A stepper motor moves a small machine slide through this part, at 1 mm a turn and up to 600 rpm, in grease. Distances count from the outer face of the motor's end plate, inward. An M6 x 1 nut works between 28 and 113 mm. The plate is 8 mm thick, with a 4 mm plain bush in its first 4 mm and a 5.5 mm hole behind. A 6 x 19 x 6 mm ball bearing sits from 158 to 164 mm in a second plate that ends at 166 mm, with 15 mm of free room beyond. It must take thrust both ways, up to 550 N at a stall, while the bush end floats. Outward from the first plate, a coupling hub starts at 1 mm, with a 4 mm blind bore 6.5 mm deep and an M3 set screw at 4 mm; it passes 0.35 N m. 2,000 are made a year.

Ground 6 mm C45 rod already has the size for the bearing's bore. I leave 4 mm of it plain inside the bearing and die-cut threads on either side: 133.5 mm for the drive nut and two jam nuts, and 14.5 mm for a lock nut. Together these nuts clamp the inner ring for thrust both ways.

From the nut at its farthest to the bearing is about 133 mm. With a 4.77 mm core, the screw buckles at π²EI/L² = 2,900 N, five times the stall load.

At the motor's end the rod is turned to a 4.5 mm neck, below the thread's core, so the die for the long thread passes over it and starts there, then stops at the plain seat and is backed off. The neck ends at 25.5 mm, 2.5 mm before the nut's nearest place. The journal is 3.97 mm, with 0.03 mm of play in the bush. It stands 6.5 mm out, which leaves 1 mm in the blind hub, and a 5 mm flat takes the set screw. At 0.35 N m the journal, taken as 3.5 mm round at its flat, sees 42 MPa in shear.

The part in build123d (millimetres):

```python
"""Y lead screw. Z points outward from the outer face of the motor's end plate, so places inward of it are negative."""

from build123d import *

LEAD_D = 6
LEAD_IN = 0.3
BASE_L = 150
PLATE_T = 8
BUSH_L = 4
JOURNAL_D = 4
JOURNAL_PLAY = 0.03
NECK_D, NECK_L, STUB_L, STUB_TIP = 4.5, 17.5, 6.5, 0.6
Y_TIP = 11.5
FLAT_DEEP, FLAT_L = 0.5, 5  # flat for the set screw
NECK_END, JOURNAL_END = -PLATE_T - NECK_L, -BUSH_L - 1


def screw_tip(span, tip):
    return -(span + 2 * PLATE_T + tip)


span = BASE_L
tip = Y_TIP

end, journal, cone = screw_tip(span, tip), (JOURNAL_D - JOURNAL_PLAY) / 2, (LEAD_D - NECK_D) / 2
with BuildPart() as screw:
    with BuildSketch(Plane.XZ):
        Polygon((0, end), (LEAD_D / 2 - cone, end), (LEAD_D / 2, end + cone), (LEAD_D / 2, NECK_END - cone), (NECK_D / 2, NECK_END),
                (NECK_D / 2, JOURNAL_END - LEAD_IN), (journal, JOURNAL_END), (journal, STUB_L - STUB_TIP), (journal - STUB_TIP, STUB_L), (0, STUB_L), align=None)
    revolve(axis=Axis.Z)
    with Locations((0, JOURNAL_D / 2 - FLAT_DEEP, STUB_L)):
        Box(JOURNAL_D, JOURNAL_D, FLAT_L, align=(Align.CENTER, Align.MIN, Align.MAX), mode=Mode.SUBTRACT)

result = screw.part
```
